- Closes the outer end of a track wheel's hub, to keep dust and water from its bearing.
- Hub end: a flat ring from 73.6 to 90.3 mm diameter, with three M4 threads on an 82 mm circle, 120° apart.
- Inside, the head of the axle's screw ends 1 mm below that ring.
- After the cap is on, a wheel disc with a 92 mm bore is pushed over it from outside.
- The wheel's rim stands 17 mm further out than the ring, and the cap must stay behind it.
- It turns with the wheel and bears no load but knocks from grit.
- The joint is bedded in sealant.
- Needed: 280 a year.

Nothing inside reaches past the hub's face, so the cap can be flat. That makes it a laser-cut disc of 2 mm DC01, tumbled and powder coated, with no pressing tool.

The diameter is 91 mm. That covers the whole sealing ring and still passes the wheel disc's 92 mm bore with 0.5 mm to spare all round, so a disc comes off without opening the bearing.

Three 4.5 mm holes on the 82 mm circle take the M4 screws and leave 2.2 mm of metal to the edge. That is enough for a cover that only holds sealant in place. With button heads it stands about 4 mm proud of the hub, well behind the rim.

The model, in FreeCAD:

```python
"""Hub cap."""

import math
import FreeCAD as App
import Part
from FreeCAD import Vector

CLEAR = {3: 3.4, 4: 4.5, 5: 5.5, 6: 6.6, 8: 9, 10: 11, 12: 13.5, 16: 17.5}  # ISO 273 medium holes
HUB_SEAT = 92
HUB_CAP_PCD = 82


def ring(pcd, count, start=0, at=(0, 0)):
    turns = [math.radians(start + 360 * k / count) for k in range(count)]
    return [(at[0] + pcd / 2 * math.cos(a), at[1] + pcd / 2 * math.sin(a)) for a in turns]


def disc(d, z0, z1, at=(0, 0)):
    return Part.makeCylinder(d / 2, abs(z1 - z0), Vector(at[0], at[1], min(z0, z1)))


def drill(solid, d, at, depth, top):
    """Plain holes, from the plane inward."""
    return solid.cut([disc(d, top - depth, top, p) for p in at])


cap = disc(HUB_SEAT - 1, 0, 2)
cap = drill(cap, CLEAR[4], ring(HUB_CAP_PCD, 3, 60), 2, 2)

result = cap
Part.show(result)
```
